To suit different strap thicknesses, the user of a strapping tool trims its cutting depth by turning a shaft whose cam seat is 0.4 mm off centre, and this part turns that shaft and locks it. The shaft ends in a hexagon, 14 mm across flats, that stands 3.2 mm out of a flat steel cover, and the cover has an M4 thread 13 mm below the shaft's axis. The shaft must turn through 120 degrees, 60 either way from the middle, with a stop at both ends, and stay put under 10.4 Nm, which is the 26 kN punching force on a 0.4 mm arm; the setting is changed on site with one ordinary key, in dust and damp, on 2,000 tools a year.

One flat plate can turn the shaft, limit it and clamp it. It is laser cut from 3.04 mm C45, hardened to 45 HRC and blackened. That thickness stays 0.2 mm within the hexagon's length.

The hexagonal hole is 14.2 mm across flats, so the plate slips on by hand. Around it runs a curved slot of 13 mm radius, 4.5 mm wide for the M4 screw and 120 degrees long between its end centres. The slot's ends are the stops, and the full turn moves the cam by 2 x 0.4 x sin 60 = 0.69 mm.

Tightening the screw clamps the plate to the cover. At 13 mm radius the clamp must hold 10,400 / 13 = 800 N, which I would test with oily faces. The rim is 4.25 mm wide outside the slot, and at least 2.5 mm remains between slot and hexagon. The outline just follows the hole and the slot.

The model, in OpenSCAD:

```openscad
// Depth plate.

$fn = 96;

END_PLAY = 0.2;
DEPTH_HEX = 14;
PLATE_T = 3.04;
PLATE_R = 13.5;
PLATE_RIM = 19.5;
SLOT_R = 13;
SLOT_ARC = 120;
CLEAR_M4 = 4.5;  // ISO 273 clearance hole

// Points along an arc from angle a0 up to, but not including, a1.
function arc_points(r, a0, a1, origin = [0, 0]) =
    let (n = ceil($fn * abs(a1 - a0) / 360))
    [for (i = [0 : n - 1])
        let (a = a0 + (a1 - a0) * i / n)
        origin + r * [cos(a), sin(a)]];

// A round-ended slot along an arc of radius r about the origin.
module slot_arc(r, a0, a1, width) {
    polygon(concat(
        arc_points(r + width / 2, a0, a1),
        arc_points(width / 2, a1, a1 + 180, r * [cos(a1), sin(a1)]),
        arc_points(r - width / 2, a1, a0),
        arc_points(width / 2, a0 + 180, a0 + 360, r * [cos(a0), sin(a0)])
    ));
}

module curved_slot(width) {
    slot_arc(SLOT_R, 270 - SLOT_ARC / 2, 270 + SLOT_ARC / 2, width);
}

module hexagon(flats) {
    rotate(90) circle(r = flats / sqrt(3), $fn = 6);
}

module plate() {
    linear_extrude(height = PLATE_T)
        difference() {
            union() {
                hull() {
                    circle(r = PLATE_R);
                    for (a = [-SLOT_ARC / 2, SLOT_ARC / 2])
                        rotate(a) translate([0, -SLOT_R]) circle(r = PLATE_RIM - SLOT_R);
                }
                curved_slot(2 * (PLATE_RIM - SLOT_R));
            }
            curved_slot(CLEAR_M4);
            hexagon(DEPTH_HEX + END_PLAY);
        }
}

plate();
```
